The lower end of a vertical drive column needs a closing piece that also steadies the lead screw. The column is 57 wide and reaches 25 before and 28 behind the screw's axis, with front corners of 6 mm radius, rear ones of 2 mm, and M4 threads 25 to each side of the axis. The screw ends in a 5 mm journal for a ball bearing 13 across and 4 wide, its inner ring 7.6 across, whose upper face lies level with the column's end; the thrust is taken at the other end. The bearing sits in this piece first, and is then pressed on to the journal from below by its inner ring. A flat probe guide goes underneath, on the same two screws. One column per machine, 150 machines a year.

Pressing the bearing on is the awkward step. If the force went through the outer ring it would pass through the balls, so the tool has to reach the inner ring from below. A 10 mm hole right through does that: it clears the 7.6 mm ring and still leaves a shoulder 1.5 wide under the outer one.

The seat is 4 mm deep, so the bearing ends flush with the column, and 0.012 smaller than the bearing, so it stays put with no retaining ring. There is no thrust to carry. A plate 7 mm thick leaves 3 under the bearing.

The outline follows the column's, so no edge stands out. Two 4.5 mm holes pass the screws that hold this plate and the guide together. The fit calls for machining, so I mill it from 6061 plate in two set-ups and anodise it. The seat is plugged in the anodising bath: a coat 0.01 thick grows by half of that from each wall, and would turn the 0.012 into 0.022.

CAD program (FreeCAD, mm):

```python
"""Z foot plate."""

import FreeCAD as App
import Part
from FreeCAD import Vector

Z = Vector(0, 0, 1)
CLEAR = {3: 3.4, 4: 4.5, 5: 5.5, 6: 6.6}
LEAD_IN = 0.4
BEARING_FIT = 0.012
BEARING = {625: (5, 8.5, 16, 5), 695: (5, 7.6, 13, 4)}  # bore, inner ring, outside, width

COLUMN_W = 57
COLUMN_FRONT = -25
COLUMN_REAR = 28
COLUMN_R = 6
FOOT_PLATE_T = 7
COLUMN_PORTS = [Vector(-25, 0, 0), Vector(25, 0, 0)]


def drill(body, points, along, d, depth):
    for p in points:
        body = body.cut(Part.makeCylinder(d / 2, depth, p, along))
    return body


def seat(body, point, along, d, depth):
    """A bore with a lead-in."""
    body = body.cut(Part.makeCone(d / 2 + LEAD_IN, d / 2, LEAD_IN, point, along))
    return drill(body, [point + along * LEAD_IN], along, d, depth - LEAD_IN)


def upright_edges(body):
    return [e for e in body.Edges if abs(e.CenterOfMass.z + FOOT_PLATE_T / 2) < 1e-4]


def column_plate():
    body = Part.makeBox(COLUMN_W, COLUMN_REAR - COLUMN_FRONT, FOOT_PLATE_T,
                        Vector(-COLUMN_W / 2, COLUMN_FRONT, -FOOT_PLATE_T))
    body = body.makeFillet(COLUMN_R, [e for e in upright_edges(body) if e.CenterOfMass.y < 0])
    return body.makeFillet(2, [e for e in upright_edges(body) if e.CenterOfMass.y > 0])


plate = column_plate()
plate = seat(plate, Vector(0, 0, 0), -Z, BEARING[695][2] - BEARING_FIT, BEARING[695][3])
plate = drill(plate, [Vector(0, 0, 0)], -Z, 10, FOOT_PLATE_T)
plate = drill(plate, COLUMN_PORTS, -Z, CLEAR[4], FOOT_PLATE_T)

result = plate.removeSplitter()
Part.show(result)
```
